Two a year: the shaft of a robot's elbow. Measure from the upper arm's centreline, positive towards the sensor. It is pushed in from the negative side.

Flanged bearings sit in the two lugs: 4 mm bore from -26.2 to -23.7 mm, and 3 mm bore from 23.4 to 26.4 mm. A bronze eye of 4.1 mm bore supports the shaft from -17.5 to -12.5 mm. Next come a mitre gear and the forearm's carrier, both with 4 mm bores. M3 set screws hold them at -3.2 and 7.8 mm, from the forearm's underside. The gear pushes towards the sensor, and the eye should take that thrust.

The potentiometer's rotor, from 17.4 to 19.5 mm, has a 4 mm D-hole with its flat 1.5 mm from the centre. That flat faces away from the set screws.

The drive's peak torque is 0.45 N m. The sleeve over the elbow passes 65 mm.

All the bores but one are 4 or 4.1 mm, so the shaft is 3.98 mm and steps down to 2.98 mm at 22 mm, just before the small bearing. With the thin end leading, it passes through every part from one side.

One flat from -6 to 11 mm serves both set screws. The rotor's flat lies opposite, from 15.5 to 22 mm. Both end short of bearings and eye, which run on the full round. Across the driven flat 3.49 mm remains; even a round of that size would see only 54 MPa at 0.45 N m.

Three E-clips hold it endways: one outside each bearing, and one against the outer side of the eye, which takes the gear's thrust. The shaft is 56 mm long in all and clears the sleeve.

I use 420 stainless, hardened so that set screws and eye don't mark it. Both ends are turned close to the collet, the flats are milled in V-blocks, and grinding in one setting comes last.

The model, in CadQuery:

```python
"""Elbow shaft."""

import cadquery as cq

EDGE = 0.3  # lead-in on seats, spigots and shaft ends
BONDED = 0.02  # play for retaining compound: the miniature bearings slide onto their spindle, and no press force passes through their balls
CLIP = (3.2, 7)
SMALL_CLIP = (2.3, 6)
CLIP_GROOVE_W = 0.65
OUTER_BEARING, INNER_BEARING = (4, 7, 2.5, 8.2, 0.6), (3, 7, 3, 8.1, 0.8)  # MF74 and F683, in the elbow's lugs
FLAT = {2: 0.75, 3: 1, 4: 1.5, 6: 2.5}  # a shaft's flat, from its axis
LUG_OUTSIDE = 25.6
ELBOW_MOTOR_X = -15
SUPPORT_T = 5
ELBOW_SHAFT, ELBOW_SHAFT_END = OUTER_BEARING[0], 28
ELBOW_STEP, DRIVE_FLAT, SENSOR_FLAT_FROM, CLIP_PLAY = 22, (-6, 11), 15.5, 0.1  # both flats end short of the journals
ELBOW_CLIP_X = (-LUG_OUTSIDE - OUTER_BEARING[4] - CLIP_PLAY, ELBOW_MOTOR_X - SUPPORT_T / 2 - CLIP_PLAY, LUG_OUTSIDE + INNER_BEARING[4] + CLIP_PLAY)
ELBOW_GROOVES = [(ELBOW_CLIP_X[0] - CLIP_GROOVE_W, CLIP), (ELBOW_CLIP_X[1] - CLIP_GROOVE_W, CLIP), (ELBOW_CLIP_X[2], SMALL_CLIP)]
ELBOW_D, ELBOW_END_D = ELBOW_SHAFT - BONDED, INNER_BEARING[0] - BONDED
ELBOW_SHAFT_OUTSIDE = [(ELBOW_D - 2 * EDGE, -ELBOW_SHAFT_END), (ELBOW_D, EDGE - ELBOW_SHAFT_END), (ELBOW_D, ELBOW_STEP - (ELBOW_D - ELBOW_END_D) / 2), (ELBOW_END_D, ELBOW_STEP),
                       (ELBOW_END_D, ELBOW_SHAFT_END - EDGE), (ELBOW_END_D - 2 * EDGE, ELBOW_SHAFT_END)]


def half_section(outline):
    """The profile that is revolved for a turned outline."""
    return cq.Workplane("XY").polyline([(h, d / 2) for d, h in outline]).close()


def solid_bar(outline):
    return [(0, outline[0][1]), *outline, (0, outline[-1][1])]


def clip_groove(start, clip=CLIP):
    """The groove of a DIN 6799 clip, as a turned outline."""
    groove, outside = clip
    return [(groove, start), (outside, start), (outside, start + CLIP_GROOVE_W), (groove, start + CLIP_GROOVE_W)]


shaft = half_section(solid_bar(ELBOW_SHAFT_OUTSIDE)).revolve(360, (0, 0, 0), (1, 0, 0))
for groove in ELBOW_GROOVES:
    shaft = shaft.cut(half_section(clip_groove(*groove)).revolve(360, (0, 0, 0), (1, 0, 0)))

# for the set screws of gear and carrier
drive_flat = cq.Workplane("XY", origin=(DRIVE_FLAT[0], -FLAT[ELBOW_SHAFT] - 1, 0)).box(
    DRIVE_FLAT[1] - DRIVE_FLAT[0], 1, ELBOW_SHAFT, centered=(False, False, True)
)
# the potentiometer is at mid-track with the elbow square
sensor_flat = cq.Workplane("XY", origin=(SENSOR_FLAT_FROM, FLAT[ELBOW_SHAFT], 0)).box(
    ELBOW_STEP - SENSOR_FLAT_FROM, 1, ELBOW_SHAFT, centered=(False, False, True)
)

result = shaft.cut(drive_flat).cut(sensor_flat)
```
